- Inside a round tube, a nut pulls a hollow stud inward to hold a mast. This piece gives the nut something flat to bear on.
- Tube: aluminium, bore 111.6 mm, with a 12.5 mm radial hole for the stud.
- Stud: M12 x 1, threaded from 45 to 55 mm from the tube's axis.
- Nut: 18 mm across flats, 6 mm high, tightened to 6 N m from the tube's mouth with one long spanner, so nobody can hold the piece still.
- Load: the nut's preload, about 2,500 N, plus 150 N when the mast is snatched.
- Dry air inside.
- Yearly need: 100.

A nut straight on a 111.6 mm bore would touch only along two edges. This piece is a washer with one face curved to the bore and the other flat. The curve also stops it turning with the nut, which matters because no one can hold it.

It is 22 mm square, enough to cover the nut's 20.8 mm corners. The flat face lies 53 mm from the tube's axis, so the 6 mm nut sits from 47 to 53, wholly on the thread. That makes the piece 2.8 mm thick in the middle and 1.7 at the sides. Under the nut the preload spreads over π/4 x (18² - 12.5²) = 132 mm², or 19 MPa, which 6061-T6 bears easily.

The hole is 12.5 mm, like the tube's, so the stud's position isn't forced. The piece is milled from flat bar, with the hole drilled in a jig.

The model, in OpenSCAD:

```openscad
// Mast saddle. Origin on the stud's axis, in the flat face, 53 mm from the tube's axis; X runs along the tube and Z outward.

$fn = 96;

TUBE_BAND = [111.6, 135];
MAST_STUDS = [[51, 8, 73, 8, 10], [118, 14.5, 68.5, 12, 14]];  // station, diameter in the mast, top, thread, bore of the O-ring
STUD_PLAY = 0.5;
SADDLE_Z = 53;  // square washers that fit the bore and give the nuts a flat seat
SADDLE_W = 22;
eps = 0.01;

// Seen along the tube, with its flat face on Y = 0.
module saddle_outline() {
    bore = TUBE_BAND[0] / 2;
    intersection() {
        translate([0, -SADDLE_Z]) circle(r = bore, $fn = 720);
        translate([-SADDLE_W / 2, 0]) square([SADDLE_W, bore - SADDLE_Z + 1]);
    }
}

sizes = MAST_STUDS[1];

difference() {
    rotate([90, 0, 90])
        linear_extrude(SADDLE_W, center = true)
            saddle_outline();
    translate([0, 0, -eps])
        cylinder(h = TUBE_BAND[0] / 2 - SADDLE_Z + 2 * eps, d = sizes[3] + STUD_PLAY);
}
```
